- Seats one end of a fixed gear pin in a servo's nylon housing. There is one at each end, so 100,000 a year.
- Pin: hardened steel, 3 mm, slid in by hand and entering by at least 2.4 mm.
- Housing: glass-filled nylon with a 6 mm hole, 2.8 mm deep with a 0.3 mm lead-in, in a 9 mm boss.
- A steel gear turns on the pin 0.4 mm from the boss's face, at up to 3,600 rpm. It must not rub on the nylon, and needs about 0.1 mm of end play.
- Load from the pin: up to 480 N sideways, for a few seconds at stall.
- Greased.

Straight in nylon, the pin would press with at least 480 / (3 × 2.4) = 67 MPa. A bush reaches 2.7 mm into the 6 mm hole and bears over 2.1 mm of that, between the hole's lead-in and the 0.3 mm chamfer on its own end. This brings the nylon down to 480 / (6 × 2.1) = 38 MPa. The gear also needs something better than nylon to run against.

Brass C360 does both jobs and turns quickly from bar. The bush is 3 mm long. Its flange, 7.5 mm across and 0.3 mm thick, covers the nylon round the hole and leaves the gear its 0.1 mm of play.

The body has a straight knurl, 6.06 mm over its ridges, which bites into the hole and keeps the bush from turning. The bore is reamed to 3.03 mm, so the pin slides in by hand. A 0.3 mm countersink on the flange side guides it, which helps when the housing is lowered over a standing pin.

The part in CadQuery (millimetres):

```python
"""Spindle bush. z = 0 is the flange's outer face, on which the gear runs; the boss's face is at z = 0.3, and the body rises into the hole."""

import cadquery as cq

LEAD_IN = 0.3
TIGHT = 0.03  # interference of a press fit, a side
SPINDLE_SEAT = 3.03
BUSH_D, BUSH_L, BUSH_FLANGE_D, BUSH_FLANGE = 6, 3, 7.5, 0.3

bush = (
    cq.Workplane("XY")
    .circle(BUSH_FLANGE_D / 2)
    .extrude(BUSH_FLANGE)
    .edges("%CIRCLE")
    .chamfer(BUSH_FLANGE / 3)
    .faces(">Z")
    .workplane()
    .circle(BUSH_D / 2 + TIGHT)  # a straight knurl, drawn as its outer cylinder
    .extrude(BUSH_L - BUSH_FLANGE)
    .faces(">Z")
    .edges()
    .chamfer(LEAD_IN)
    .faces(">Z")
    .workplane()
    .hole(SPINDLE_SEAT)
    .faces("<Z")
    .edges(cq.selectors.RadiusNthSelector(0))
    .chamfer(LEAD_IN)
)

result = bush
```
